This part joins a small camera to its tilt servo, so the pilot can look from straight ahead to straight down.

Work from the point where the tilt axis meets the camera's centre plane. The camera is 42 mm wide and 44 mm high and weighs 120 g. Its back is 18 mm behind the axis and has two M3 threads, 6 mm deep, 13 mm to either side. Two 2.5 mm leads come out of the middle of the back.

On port, the servo's 25-tooth output, 5.9 mm over its teeth, ends 23.6 mm from the centre. On starboard a 4 mm pin, 12 mm long, will be fixed into your part and turn in a wall that begins 27.5 mm out. The port wall begins at 29.5 mm; the servo's case comes through it to 29 mm, and the 13 mm collar round its output to 27.4 mm. A back wall stands 40 mm behind the axis.

It travels 90 degrees at 60 degrees a second. 100 a year.

A U-shaped yoke behind the camera does it: two side arms on the axis and a back 3 mm thick. It leaves the view free and puts the camera's weight close to the axis, so the servo has almost nothing to hold.

The arms stand 0.3 mm off the camera and are 5.7 mm thick, which makes the yoke 54 mm wide and leaves 0.5 mm to the starboard wall and 0.4 mm to the servo's collar. The port arm has a plain 5.6 mm hole through it, 0.3 mm smaller than the servo's steel spline, which is pressed 3.4 mm deep into it and cuts its own grip. It needs no horn or screw, which couldn't be reached beside the camera. The starboard arm has a 4.1 mm hole where the pin is bonded.

Two screws through the back hold the camera, and a 9 mm hole between them passes both leads. PA12 powder printing needs no tooling, but it can't form teeth to match the spline's: they are 0.3 mm deep and 0.74 mm apart, while the process blurs detail under about 0.5 mm and holds sizes to about 0.2 mm, ten times the 0.02 mm fit that such teeth would need. So the port arm's hole is round, printed at 5 mm and drilled to 5.6 mm, and the spline's teeth bite 0.15 mm into it all round. The model shows the hole drilled; for the print, SPLINE_HOLE is set to 5. While the spline is pressed in, a 0.5 mm shim in the starboard gap keeps the yoke off that wall. Black dye avoids reflections in the window.

CAD program (FreeCAD, mm):

```python
"""Camera cradle. Tilts with the camera: the servo's spline is pressed into one side, a pin bonded into the other"""

import FreeCAD as App
import Part
from FreeCAD import Vector

CAMERA_SIZE = (42, 46, 44)
CAMERA_FRONT = 28
SERVO_SPLINE = 5.9
SPLINE_HOLE = SERVO_SPLINE - 0.3  # as drilled, for the steel teeth to bite into; set to 5 for the print
X = Vector(1, 0, 0)
Y = Vector(0, 1, 0)
SIDES = (-1, 1)
CLEAR = {3: 3.4, 4: 4.5, 5: 5.5, 6: 6.6, 8: 9}

CAMERA_BACK = CAMERA_SIZE[1] - CAMERA_FRONT
CRADLE_HALF = CAMERA_SIZE[0] / 2 + 6

half = CAMERA_SIZE[0] / 2 + 0.3
arc = Part.Arc(Vector(-CRADLE_HALF, 0, 9), Vector(-CRADLE_HALF, -9, 0), Vector(-CRADLE_HALF, 0, -9)).toShape()
sides = Part.makePolygon([
    Vector(-CRADLE_HALF, 0, -9),
    Vector(-CRADLE_HALF, CAMERA_BACK + 3, -14),
    Vector(-CRADLE_HALF, CAMERA_BACK + 3, 14),
    Vector(-CRADLE_HALF, 0, 9),
])
cradle = Part.Face(Part.Wire([arc] + sides.Edges)).extrude(X * (2 * CRADLE_HALF))
cradle = cradle.cut(Part.makeBox(2 * half, CAMERA_BACK + 20, 40, Vector(-half, -20, -20)))

bores = [Part.makeCylinder(CLEAR[3] / 2, 4, Vector(s * 13, CAMERA_BACK, 0), Y) for s in SIDES]
bores += [
    Part.makeCylinder(9 / 2, 4, Vector(0, CAMERA_BACK, 0), Y),
    Part.makeCylinder(4.1 / 2, 6, Vector(-CRADLE_HALF, 0, 0), X),
    Part.makeCylinder(SPLINE_HOLE / 2, 6, Vector(CRADLE_HALF, 0, 0), -X),
]
cradle = cradle.cut(bores)

result = cradle.removeSplitter()
Part.show(result)
```
